- Job: the flame-retardant outer skin of a Y-shaped cable junction, outdoors for 25 years. It protects the splice, eases the cables' bending and takes one 4.8 mm cable tie.
- Datum: the point where the three lead axes cross, all in one plane. Two leads run opposite ways; the third branches 45° off one of them.
- Inside lies a hard polypropylene core. Each arm is 36 mm long and tapers from 13.6 mm (branch 12.6) to 11 mm, with two 12.6 mm rings at 28.5 and 32.5 mm. Four pips per arm, 25 mm out, reach up to 8.6 mm from the axis. Four pairs of 4 mm holes, from above and below, must be filled: at 13 mm on the branch and on the lead that it leaves, and at 3 and 20 mm on the lead opposite. They end on the silicone that coats the splice, 7.8 mm across (branch 7.4).
- Beyond the core run cross-linked sheaths, 5.7 mm across, to which thermoplastics don't bond.
- Load: 80 N pull on any lead, and repeated bending.
- Room: 25 mm thick at most.
- 200,000 a year.

The skin has to fuse to polypropylene and grip sheaths that it can't bond to. A UV-stabilised, flame-retardant TPE, injection moulded round core and leads, does the first by melting on and the second by shrinking.

- The arms are barrelled, from 19.6 mm (branch 19) to 15 mm over 42.5 mm. That leaves 3 mm of skin over the core at the crossing and covers the pips.
- Past the core, the skin holds about 16 mm of each sheath. This grip alone doesn't hold 80 N. A TPE of 20 MPa that shrinks by 1.5% presses at about 0.15 MPa (half of 20 × 0.015, for a ring about twice the sheath's diameter); over 290 mm², at a friction of 0.5, that is some 20 N. The welded strands carry the pull: 80 N on 4 mm² of copper is 20 MPa, about a tenth of its strength.
- The last 10.5 mm of each arm tapers from 12.4 to 10.6 mm. Three rows of 1.3 mm slots, down to 7.6 mm diameter, soften it so that bending spreads along the cable. The mouth flares to 7.4 mm.
- A web 1.6 mm thick fills the fork out to 43 mm, against tearing.
- The eyelet sits in the wide angle on the branch's other side and leaves over 4 mm of depth across the tie.

Web, edge fins, eyelet and slots all draw from a tool parted in the plane of the leads.

The part in FreeCAD (millimetres):

```python
"""Overmould."""

import math

import FreeCAD as App
import Part
from FreeCAD import Vector

DRAFT, ROOT_R = 1, 0.4
BRANCH_ANGLE = 45
CABLE_D = 5.7  # IEC 62930 solar cable, 4 mm2, cross-linked
ARM_DS, ARM_END_D, ARM_L, ARM_R = (19.6, 19, 19.6), 15, 42.5, 1
RELIEF_D, RELIEF_END_D, RELIEF_L, BELL_D, BELL_L = 12.4, 10.6, 10.5, 7.4, 2.5
SLOT_ROWS, SLOT_W, SLOT_PITCH, SLOT_FIRST, SLOT_FLOOR_D, SPINE = 3, 1.3, 3, 1.5, 7.6, 2.4
FIN_OUT, FIN_L, WEB_T, WEB_R, WEB_ARC = 9.2, 41.5, 1.6, 43, 29
EYE_AT, EYE_LONG, EYE_SHORT, EYE_BAR = (11.6, -4.8), 7.6, 5.4, 1.6
INNER_DS, INNER_D, INNER_L, KEY_D, KEY_W, KEYS_AT = (13.6, 12.6, 13.6), 11, 36, 12.6, 1.5, (28.5, 32.5)
CRADLE_D, CRADLES_AT = 4, ([13], [13], [3, 20])
PIP_D, PIP_TIP_D, PIP_AT, PIP_SKIN = 3.4, 2.2, 25, 0.4
BARED = (8, 8, 16)
BARE_DS = (5, 4.6, 5)
COAT_DS, COAT_LAP = (7.8, 7.4, 7.8), 8

ORIGIN, Z = Vector(0, 0, 0), Vector(0, 0, 1)


def rounded(before, corner, after, r):
    """Start, middle and end of the arc that rounds the corner between two straight sides."""
    u, v = (before - corner).normalize(), (after - corner).normalize()
    half = u.getAngle(v) / 2
    inwards = (u + v).normalize()
    trim = r / math.tan(half)
    return corner + u * trim, corner + inwards * (r / math.sin(half) - r), corner + v * trim


def turned(*profile):
    """A solid of revolution about z from (diameter, z) corners; a third number rounds the corner."""
    corners = [Vector(d / 2, 0, z) for d, z, *_ in profile]
    edges, last = [], corners[-1]
    for i, (_, _, *r) in enumerate(profile):
        bend = rounded(corners[i - 1], corners[i], corners[i + 1], r[0]) if r else [corners[i]]
        edges.append(Part.LineSegment(last, bend[0]).toShape())
        if r:
            edges.append(Part.Arc(*bend).toShape())
        last = bend[-1]
    return Part.Face(Part.Wire(edges)).revolve(ORIGIN, Z, 360)


def lead(heading):
    """The frame of a lead: z runs out along it from the splice, y points up."""
    return App.Placement(ORIGIN, App.Rotation(Z, heading) * App.Rotation(Vector(1, 0, 0), 90))


LEADS = [lead(180), lead(180 - BRANCH_ANGLE), lead(0)]  # through, branch, common


def on_leads(shapes):
    """One shape along each lead, joined."""
    first, *others = [shape.transformed(frame.toMatrix()) for frame, shape in zip(LEADS, shapes)]
    return first.multiFuse(others)


def spliced_leads(length=2 * ARM_L):
    """The leads as they lie in the moulds: the sheaths end clear of each other, and only bare strands run on into the weld."""
    return on_leads([
        turned((0, 0), (d, 0), (d, bared), (CABLE_D, bared), (CABLE_D, length), (0, length))
        for bared, d in zip(BARED, BARE_DS)
    ])


def coated_splice():
    return on_leads([
        turned((0, 0), (d, 0), (d, bared + COAT_LAP, ROOT_R), (0, bared + COAT_LAP))
        for bared, d in zip(BARED, COAT_DS)
    ])


def inner_arm(d, outer_d):
    """An arm along z, with two rings that key the overmould and four pips that centre it in the overmould's tool."""
    keys = [p for z in KEYS_AT for p in ((INNER_D, z, ROOT_R), (KEY_D, z + 0.1), (KEY_D, z + KEY_W - 0.1), (INNER_D, z + KEY_W, ROOT_R))]
    cavity_d = outer_d - (outer_d - ARM_END_D) * (PIP_AT / ARM_L) ** 2
    foot = INNER_D / 2 - 0.5
    arm = turned((0, 0), (d, 0), *keys, (INNER_D, INNER_L - 0.5), (CABLE_D - 1, INNER_L), (0, INNER_L))
    pip = Part.makeCone(PIP_D / 2, PIP_TIP_D / 2, cavity_d / 2 - PIP_SKIN - foot)
    pip.Placement = App.Placement(Vector(foot, 0, PIP_AT), App.Rotation(Vector(0, 1, 0), 90) * App.Rotation(Z, 45))
    return arm.multiFuse([pip.rotated(ORIGIN, Z, angle) for angle in (0, 90, 180, 270)])


def inner_body():
    """The holes are left by four pairs of cradle pins that hold the splice in the tool; the overmould fills them."""
    end_r = CRADLE_D / 2 + INNER_D * math.tan(math.radians(DRAFT))
    pins = [
        Part.makeCone(CRADLE_D / 2, end_r, INNER_D, frame.multVec(Vector(0, 0, z)), Vector(0, 0, way))
        for frame, places in zip(LEADS, CRADLES_AT) for z in places for way in (1, -1)
    ]
    cradles = pins[0].multiFuse(pins[1:]).cut(coated_splice())
    body = on_leads([inner_arm(d, outer_d) for d, outer_d in zip(INNER_DS, ARM_DS)])
    return body.cut(cradles)


def overmould_arm(d):
    """A barrelled arm along z with its slotted, bell-mouthed strain relief."""
    end = ARM_L + RELIEF_L
    slots = Part.makeCompound([
        Part.makeBox(RELIEF_D, RELIEF_D, SLOT_W, Vector(x, y, ARM_L + SLOT_FIRST + SLOT_PITCH * row - SLOT_W / 2))
        for row in range(SLOT_ROWS)
        for x in (SPINE / 2, -SPINE / 2 - RELIEF_D)
        for y in (WEB_T / 2, -WEB_T / 2 - RELIEF_D)
    ]).cut(Part.makeCylinder(SLOT_FLOOR_D / 2, end))

    # the barrel is an arc that leaves the splice parallel to z
    sag = (d - ARM_END_D) / 2
    barrel_r = (ARM_L ** 2 + sag ** 2) / (2 * sag)
    centre = Vector(d / 2 - barrel_r, 0, 0)
    # the shoulder's rounding touches the barrel from inside
    shoulder = centre + Vector(math.sqrt((barrel_r - ARM_R) ** 2 - (ARM_L - ARM_R) ** 2), 0, ARM_L - ARM_R)
    outwards = (shoulder - centre).normalize()
    start = Vector(d / 2, 0, 0)
    barrel_end = centre + outwards * barrel_r
    shoulder_end = shoulder + Z * ARM_R
    relief = Vector(RELIEF_D / 2, 0, ARM_L)
    bell = Vector(BELL_D / 2, 0, end)
    lip = rounded(relief, Vector(RELIEF_END_D / 2, 0, end), bell, ARM_R)
    side = Part.Wire([
        Part.Arc(start, centre + (Vector(1, 0, 0) + outwards).normalize() * barrel_r, barrel_end).toShape(),
        Part.Arc(barrel_end, shoulder + (outwards + Z).normalize() * ARM_R, shoulder_end).toShape(),
        Part.makePolygon([shoulder_end, relief, lip[0]]),
        Part.Arc(*lip).toShape(),
        Part.makePolygon([lip[2], bell, Vector(0, 0, end - BELL_L), ORIGIN, start]),
    ])
    return Part.Face(side).revolve(ORIGIN, Z, 360).cut(slots)


def fin(start, length):
    """A flat fin along y with rounded corners."""
    plate = Part.makeBox(2 * FIN_OUT, length, WEB_T, Vector(-FIN_OUT, start, -WEB_T / 2))
    return plate.makeFillet(ARM_R, [e for e in plate.Edges if e.BoundBox.ZLength > WEB_T / 2])


def eye(long_r, short_r):
    """An elliptical plate at the eyelet."""
    face = Part.Face(Part.Wire([Part.Ellipse(ORIGIN, long_r, short_r).toShape()]))
    place = App.Placement(Vector(*EYE_AT, -WEB_T / 2), App.Rotation(Z, 90 - BRANCH_ANGLE / 2))
    return face.extrude(Vector(0, 0, WEB_T)).transformed(place.toMatrix())


def overmould_body():
    # edge fins, the web in the fork and the eyelet
    web = Part.makeCylinder(WEB_R, WEB_T, Vector(0, 0, -WEB_T / 2), Z, WEB_ARC)
    flats = fin(-FIN_L, 2 * FIN_L).multiFuse([
        fin(0, FIN_L).rotated(ORIGIN, Z, -BRANCH_ANGLE),
        web.rotated(ORIGIN, Z, 90 - (BRANCH_ANGLE + WEB_ARC) / 2),
        eye(EYE_LONG, EYE_SHORT),
    ])
    flats = flats.cut(eye(EYE_LONG - EYE_BAR, EYE_SHORT - EYE_BAR)).removeSplitter()
    return on_leads([overmould_arm(d) for d in ARM_DS]).fuse(flats)


result = overmould_body().cut(inner_body()).cut(spliced_leads())
Part.show(result)
```
